Behind the thin front panel of a test machine's cabinet, upright members stop the panel from bending and carry the equipment plates. Heights count from the shop floor: the cabinet floor's upper face is at 91.5 mm, with a 2 mm bend radius where it turns up in front; this upstand reaches 300 mm, where the panel begins in line with it, and the header's underside is at 1,695 mm. A lifting unit on the panel loads each member with a couple of 60 N·m at about 624 mm. Its backing plate, 8 mm thick, lies on the panel's rear between two members from 540 to 720 mm and is welded to both; screw ends stand 0.5 mm out of it. Plates and cable ducts are held on its rear by 4.2 mm tapping screws at 315, 565, 697, 775, 1,265, 1,330, 1,395 and 1,605 mm, and at least 30 mm must stay free between them and the panel for tubes. The yearly need is 180, for a dry indoor cabinet.

Rectangular steel tube, 20 × 40 × 2, stands with its 40 mm side away from the panel. That puts the depth where the bending is, and gives the tubes 40 mm where 30 is asked. Over the screw ends in the backing plate 31.5 mm are left, which is still enough.

The length is 1,601.5 mm: it starts at 93.5 mm, just above the floor's bend, and ends under the header. With the couple at 624 mm, the largest bending moment is 60 × 1,071 / 1,601.5 = 40 N·m. A section modulus of about 2,000 mm³ makes that 20 MPa, without counting the panel's help.

Eight pilot holes of 3.3 mm go through the rear wall only, on its centreline, so the tapping screws cut their own thread in 2 mm of steel. One drilling pattern serves every member. The tube is sawn, drilled, welded to the panel, the floor's upstand and the backing plate, and powder coated with the cabinet.

CAD program (OpenSCAD, mm):

```openscad
// Stiffener, upright as fitted. z = 0 is its lower end, 93.5 above the shop floor; the panel is on its -y side.

$fn = 96;
eps = 0.01;

TAPPING_PILOT = 3.3;  // for sheet metal screws 4.2
TUBE = 40;
TUBE_WALL = 2;
TUBE_RADIUS = 4;
BASE_Z = 50;  // underside of the base frame, of 40 mm tube, on which the cabinet floor lies
BASE_TOP = BASE_Z + TUBE;
SHEET = 1.5;
BEND_R = 2;
RECESS_Z = 1695;
STIFFENER_W = 20;
STIFFENER_D = 40;
GROMMET_Z = 697;
MOUNTS = [  // lower and upper edge
    [300, 580],    // air
    [760, 1280],   // station
    [1380, 1620],  // power
];
MOUNT_EDGE = 15;
UPPER_DUCT_Z = 1330;
MOUNT_SCREW_ZS = [for (m = MOUNTS) each [m[0] + MOUNT_EDGE, m[1] - MOUNT_EDGE]];

STIFFENER_Z = BASE_TOP + SHEET + BEND_R;
STIFFENER_L = RECESS_Z - STIFFENER_Z;
STIFFENER_PILOTS = [for (z = concat(MOUNT_SCREW_ZS, [GROMMET_Z, UPPER_DUCT_Z])) z - STIFFENER_Z];

module rounded_rectangle(w, h, r) {
    offset(r = r)
        square([w - 2 * r, h - 2 * r], center = true);
}

module tube(w, h, length) {
    linear_extrude(length)
        difference() {
            rounded_rectangle(w, h, TUBE_RADIUS);
            rounded_rectangle(w - 2 * TUBE_WALL, h - 2 * TUBE_WALL, TUBE_RADIUS - TUBE_WALL);
        }
}

difference() {
    tube(STIFFENER_W, STIFFENER_D, STIFFENER_L);
    for (z = STIFFENER_PILOTS)
        translate([0, STIFFENER_D / 2 + eps, z])
            rotate([90, 0, 0])
                cylinder(d = TAPPING_PILOT, h = 2 * TUBE_WALL + eps);
}
```
